Two of these, one turned over, form the grip of a camping pot, so 200,000 are needed a year. Each hinges in an upright channel on the pot's wall, 23 mm long and open at both ends, with 3.1 mm between wall and crown; its axis is 61.55 mm from the pot's axis and 24 degrees from the plane where the two handles meet when open, and no pin or other fastener may be added. Folded, the handle follows a wall of 60 mm radius, stays inside the rim's 67.8 mm radius and within 17 mm above the channel's mid-height, counting a slip-on silicone tube 0.95 mm thick over the grip; open, it reaches at least 80 mm from the hinge and carries 8.5 N hung at the pot's axis, near a flame, without staying bent.

With no pin allowed, the handle has to be its own hinge and spring. It is a loop of stainless spring wire 301, 2.8 mm thick, which leaves 0.3 mm of play in the channel. Its ends turn in as two stubs that reach 8 mm into the channel. The loop is spread to fit them and then closes; the shape here is the seated one. It is not the shape to bend: made so, each leg would stand 0.5 mm clear of the channel's end and grip nothing. The free loop has both bends of the tip 5 degrees tighter, so that the legs press on the channel's ends, and one leg's bow 7 degrees tighter, so that the stubs, which then overlap, pass each other.

Held at its tip, 148 mm from the pot's axis, it sees 8.5 × 148 = 1,260 Nmm. One leg taking all of that would reach 580 MPa, which spring-hard wire stands and soft wire does not.

Each leg bows through 88 degrees at 56 mm radius between short straights. Folded, the covered loop stays within 66.5 mm of the pot's axis; open, the two bows meet back to back. The tip is 91 mm from the hinge.

The legs taper from 26.8 to 15 mm apart. A CNC wire former makes all the bends, and the stubs' ends are chamfered by 0.3 mm to enter the channel.

The model, in CadQuery:

```python
"""Pot handle."""

import math
import cadquery as cq

WIRE_D = 2.8
STUB_BEND_R, BOW_R = 2.8, 56
STUB_CHAMFER = 0.3
WIDTH = 23
REACH, BOW = 63.5, 88
LEGS = (13.4, 11.3, 7.5)
TIP_R = 6
STUB = 8


def wire_path():
    """A handle's centre line, from its hinge along x: stub, bowed leg, tip, and the same way back."""
    hinge, bow, tip = LEGS
    angle = math.radians(BOW / 2)
    x, y = REACH * math.cos(angle), -REACH * math.sin(angle)
    half = [(0, 0, WIDTH / 2 - STUB), (0, 0, hinge), (x, y, bow), (2 * x, 0, tip)]
    radii = [STUB_BEND_R, BOW_R, TIP_R]
    points = [cq.Vector(*p) for p in half + [(x, y, -z) for x, y, z in half[::-1]]]

    edges = []
    start = points[0]
    for before, corner, after, radius in zip(points, points[1:], points[2:], radii + radii[::-1]):
        d_in = (corner - before).normalized()
        d_out = (after - corner).normalized()
        trim = radius * math.tan(d_in.getAngle(d_out) / 2)
        arc_start, arc_end = corner - d_in * trim, corner + d_out * trim
        edges.append(cq.Edge.makeLine(start, arc_start))
        edges.append(cq.Edge.makeTangentArc(arc_start, d_in, arc_end))
        start = arc_end
    edges.append(cq.Edge.makeLine(start, points[-1]))
    return cq.Wire.assembleEdges(edges)


result = (
    cq.Workplane("XY", origin=(0, 0, WIDTH / 2 - STUB))
    .circle(WIRE_D / 2)
    .sweep(wire_path())
    .faces("%PLANE")
    .edges()
    .chamfer(STUB_CHAMFER)
)
```
